- Joins a hand-steering arm to the top of an upright steering spindle, and must come off for service.
- Heights are from the spindle's shoulder, 40 mm in diameter, on which the part sits.
- Spindle seat: 34.92 mm in diameter, 53 mm long, with a key 10 × 8 × 40 mm centred 27 mm up.
- A 42 mm washer under an M12 bolt in the spindle's end clamps the part down.
- The arm's two side plates stand 66 mm apart inside and start 8 mm up. An 8 mm stop plate lies below them, around the part's foot. All three are fixed to it for good.
- Torque: 240 Nm, from 300 N at a grip 0.8 m away.
- 100 a year, for outdoor machines.

Turned S355 suits both demands: it welds to the arm's plates and is strong enough for the key. I make the hub round and 66 mm in diameter, so it just fills the space between the side plates and also centres the stop plate in a plain round hole. A square block would need milling for the same job.

At 240 Nm the key pushes with 240 / 0.0175 = 13.7 kN. Its straight 30 mm bear on 3 mm of hub, which makes 152 MPa. Above the keyway 12 mm of wall remain.

The length is 54 mm, 1 mm more than the seat, so the washer clamps the hub and not the spindle's end. The bore is 35 mm, a sliding fit that lets a dealer lift the arm off. The keyway is broached right through, as a blind one could not be.

The part in build123d (millimetres):

```python
"""Arm hub. The spindle's shoulder, on which it sits, lies at z = 772."""

from build123d import *

ARM_X = 33
ARM_HUB_Z = (772, 826)
ARM_SEAT_D = 35


def outline(corners):
    """A polygon; a third number rounds that corner."""
    with BuildSketch(mode=Mode.PRIVATE) as sketch:
        with BuildLine():
            Polyline(*[c[:2] for c in corners], close=True)
        make_face()
        for x, y, radius in (c for c in corners if len(c) == 3):
            fillet(sketch.vertices().sort_by_distance((x, y, 0))[0], radius)
    return sketch.sketch


def revolved(corners):
    """A section (r, z) turned about z."""
    section = outline(corners)
    with BuildPart() as part:
        with BuildSketch(Plane.XZ):
            add(section)
        revolve(axis=Axis.Z)
    return part.part


def turned(start, steps, bore=(), edge=0.5):
    """A round piece along z from start: outside and bore as steps (diameter, up to z), chamfered at both ends."""
    def run(steps, inward):
        ends = [start] + [z for _, z in steps]
        line = [(d / 2, z) for (d, _), z0, z1 in zip(steps, ends, ends[1:]) for z in (z0, z1)]
        (r0, z0), (r1, z1) = line[0], line[-1]
        return [(r0 + inward, z0), (r0, z0 + edge), *line[1:-1], (r1, z1 - edge), (r1 + inward, z1)] if edge else line
    return revolved(run(steps, -edge) + (run(bore, edge) if bore else [(0, start), (0, steps[-1][1])])[::-1])


def ring(od, bore, length, start=0, edge=0.5):
    return turned(start, [(od, start + length)], [(bore, start + length)], edge)


def block(x0, x1, y0, y1, z0, z1, radius=0):
    with BuildPart(mode=Mode.PRIVATE) as part:
        with Locations(((x0 + x1) / 2, (y0 + y1) / 2, (z0 + z1) / 2)):
            Box(x1 - x0, y1 - y0, z1 - z0)
        if radius:
            fillet(part.edges().filter_by(Axis.Z), radius)
    return part.part


def unit(*solids, less=()):
    with BuildPart() as part:
        for solid in solids:
            add(solid)
        for solid in less:
            add(solid, mode=Mode.SUBTRACT)
    return part.part


def keyway(shaft, w):
    return block(0, shaft / 2 + 3.3, -w / 2, w / 2, -1000, 1000)


ARM_KEY = (10, 40, sum(ARM_HUB_Z) / 2)

result = unit(ring(2 * ARM_X, ARM_SEAT_D, ARM_HUB_Z[1] - ARM_HUB_Z[0], ARM_HUB_Z[0]), less=[keyway(ARM_SEAT_D, ARM_KEY[0])])
```
